The robot's pelvis has a level top plate and two sloping hip mounts. Your part closes this frame in front, and again behind; 100 a year.

Coordinates are x across, z up, from the waist centre. All joints are into plate edges:

- Top plate, z -15 to -4: M4 at x ±13 and ±27, a 4 mm dowel at x 0, all at z -9.5.
- Hip mounts, 8 mm thick: the edge's midpoint is (±94.5, -104.2), and it rises outward, 25° from vertical. Along it, M4 at ±29, ±41 and ±53, and a 4 mm dowel 10 above the midpoint.
- Covers: M3 threads at (±52, -128), and free passage for 9.6 mm posts at (±36, -26).

Each hip puts in up to 280 N m about its drive's axis and 280 N m in the plane of your part, shared by front and back, which stand 128 mm apart. A moving bracket passes 1 mm outside each hip mount.

Both loads lie in the plane of the part, so a flat plate is enough. About the drive's axis, 280 / 0.128 = 2.2 kN runs along each hip edge, or 365 N for each of six screws. The in-plane share of 140 N m puts about 700 N on the outermost screw. Together that is 790 N on a 4 mm screw. In 4 mm plate it makes 49 MPa, even without any help from friction or the dowel, so I take 4 mm 7075.

At the top plate I depart from the brief, because its four M4 are too weak. The 2.2 kN along one hip edge passes 126 mm from the middle of that joint and turns front and back opposite ways with 275 N m each; with the 140 N m that makes 415 N m. On four M4 at ±13 and ±27 an outermost screw would see 6.7 kN, and a class 8.8 M4 shears at about 4.2 kN. So my part reaches out to x ±45 there and takes six M5 at ±14, ±26 and ±38. That leaves 3.7 kN on an outermost screw, which shears at about 6.8 kN, and 187 MPa in the 4 mm plate.

The top plate has to match. I ask its designer to widen it to x ±45 and to tap these six M5 in each edge, 10 mm deep at z -9.5, in place of the M4. The screws are M5 x 12, class 8.8; the dowel stays where it is.

The outline is symmetric, and one piece serves front and back. Along the hips it ends 0.4 mm past the mount's face, which leaves 0.6 mm to the moving bracket.

Three windows take out weight and leave ribs 18 to 20 mm wide between them. I mill outline, windows and dowel holes in one clamping, because the dowels set where both hips stand.

The part in CadQuery (millimetres):

```python
"""Pelvis cheek, drawn flat from the waist centre: x across, y up the robot (the brief's z), z through the plate."""

import math
import cadquery as cq

HIP_X, HIP_Z, HIP_SLOPE = 167, -138, 25
POST_D = 9.6
PELVIS_PLATE = 4
PELVIS_TOP = (-15, -4)
HIP_REACH = 84
HIP_MOUNT_SCREWS, PELVIS_TOP_SCREWS = (-53, -41, -29, 29, 41, 53), (-38, -26, -14, 14, 26, 38)
HIP_MOUNT_DOWEL = 10  # up the hip mount's edge from its midpoint
SEAT = 0.02
CLEARANCE = {2.5: 2.9, 3: 3.4, 4: 4.5, 5: 5.5, 6: 6.6, 8: 9.0}
LEG_PLATE = 8  # thickness of the link that it is screwed to
SIDES = (1, -1)


def outline(*corners):
    """A closed polygon; the third number of each corner rounds it."""
    sketch = cq.Workplane("XY")
    for i, (x, y, radius) in enumerate(corners):
        tip = cq.Vector(x, y)
        back = (cq.Vector(*corners[i - 1][:2]) - tip).normalized()
        on = (cq.Vector(*corners[(i + 1) % len(corners)][:2]) - tip).normalized()
        half = back.getAngle(on) / 2
        reach = radius / math.tan(half)
        start, end = tip + back * reach, tip + on * reach
        middle = tip + (back + on).normalized() * (radius * (1 / math.sin(half) - 1))
        sketch = sketch.lineTo(start.x, start.y) if i else sketch.moveTo(start.x, start.y)
        sketch = sketch.threePointArc((middle.x, middle.y), (end.x, end.y))
    return sketch.close()


def both_sides(*corners):
    """The corners of a symmetric outline, from those of its right half."""
    return [*corners, *((-c[0], *c[1:]) for c in reversed(corners) if c[0])]


HIP_AXIS = cq.Vector(math.cos(math.radians(HIP_SLOPE)), 0, -math.sin(math.radians(HIP_SLOPE)))


def on_hip_axis(back, up=0):
    """(x, z) of a point that lies back from the hip centre along the pitch axis, and up square to it."""
    return HIP_X - back * HIP_AXIS.x - up * HIP_AXIS.z, HIP_Z - back * HIP_AXIS.z + up * HIP_AXIS.x


def top_plate_screws():
    """(x, z) of the M5 screws into the top plate."""
    return [(x, sum(PELVIS_TOP) / 2) for x in PELVIS_TOP_SCREWS]


def hip_mount_screws():
    """(x, z) of the M4 screws into the hip mounts."""
    return both_sides(*(on_hip_axis(HIP_REACH - LEG_PLATE / 2, up) for up in HIP_MOUNT_SCREWS))


def pelvis_dowels():
    return [(0, sum(PELVIS_TOP) / 2), *both_sides(on_hip_axis(HIP_REACH - LEG_PLATE / 2, HIP_MOUNT_DOWEL))]


PELVIS_POSTS, PELVIS_TIES = both_sides((52, -128)), both_sides((36, -26))

edge = HIP_REACH - LEG_PLATE - 0.4
part = outline(
    *both_sides((45, PELVIS_TOP[1], 3), (60, -26, 10), (*on_hip_axis(edge, 58), 3), (*on_hip_axis(edge, -58), 3), (30, -146, 10))
).extrude(PELVIS_PLATE)
part = part.cut(outline(*both_sides((24, -42, 8), (18, -82, 8))).extrude(PELVIS_PLATE))
for side in SIDES:
    window = outline((side * 42, -44, 6), (side * 98, -58, 6), (side * 72, -116, 6), (side * 36, -100, 6))
    part = part.cut(window.extrude(PELVIS_PLATE))

result = (
    part.faces(">Z").workplane(origin=(0, 0, PELVIS_PLATE))
    .pushPoints(PELVIS_TIES).hole(POST_D + 1.4)
    .pushPoints(top_plate_screws()).hole(CLEARANCE[5])
    .pushPoints(hip_mount_screws()).hole(CLEARANCE[4])
    .pushPoints(pelvis_dowels()).hole(4 + SEAT)
    .pushPoints(PELVIS_POSTS).hole(3)
)
```
